Three of these hold the two plates of a small clock frame apart, so the year's need is 900. The plates are 1.2 mm thick with 3.1 mm holes, and their inner faces are 32 mm apart. The front plate never comes off. The rear one must come off for repair, and at one place a second 1.2 mm plate lies on it. Behind the rear plate there is room for 6 mm.

Two of the three also stop a rocking lever. From the lever's axis, their centres lie 22 mm to the side and 4.4 mm below. The lever's underside runs 1 mm above that axis, and it must be stopped at 7.5°. It can strike with 150 N, 19.8 mm from the front plate. The third holds the mainspring's end, which pulls with up to 25 N. Dry indoor air.

The lever fixes the diameter. Tilted by 7.5°, its underside passes 2.5 mm from the pillar's centre, so the body is 5 mm across. As a beam on the two plates it then sees 150 x 19.8 x 12.2 / 32 = 1,130 N mm, or 92 MPa, which drawn brass carries. A 3 mm body would see over 400 MPa.

Both ends step down to 3 mm, and the shoulders set the 32 mm. The front end is riveted over the plate into a 4.4 mm head, since that joint stays for good. The rear end is 6 mm long and threaded M3. Two plates, a 0.8 mm lock washer and a 2.4 mm nut take 5.6 mm of it.

One pattern serves all three places. It is turned from drawn rod, and C260 is soft enough to rivet.

The model, in build123d:

```python
"""Pillar. Riveted over the plate in front, threaded M3 behind."""

from build123d import *

PLATE_T = 1.2
PLATE_GAP = 32
PILLAR_D = 5
SPIGOT_D = 3
SPIGOT_L = 6
PILLAR_HEAD = (4.4, 0.6)
PILLAR_STEPS = [(SPIGOT_D, -PLATE_T, 0), (PILLAR_D, 0, PLATE_GAP), (SPIGOT_D, PLATE_GAP, PLATE_GAP + SPIGOT_L)]
steps = [(PILLAR_HEAD[0], PILLAR_STEPS[0][1] - PILLAR_HEAD[1], PILLAR_STEPS[0][1]), *PILLAR_STEPS]
lead_in = 0.3

with BuildPart() as arbor:
    with BuildSketch(Plane.XZ) as half:
        Polygon((0, steps[0][1]), *[(d / 2, z) for d, *ends in steps for z in ends], (0, steps[-1][2]), align=None)
        if lead_in:
            rows = half.vertices().group_by(Axis.Y)
            chamfer([row.sort_by(Axis.X)[-1] for row in (rows[0], rows[-1])], lead_in)
    revolve(axis=Axis.Z)

result = arbor.part
```
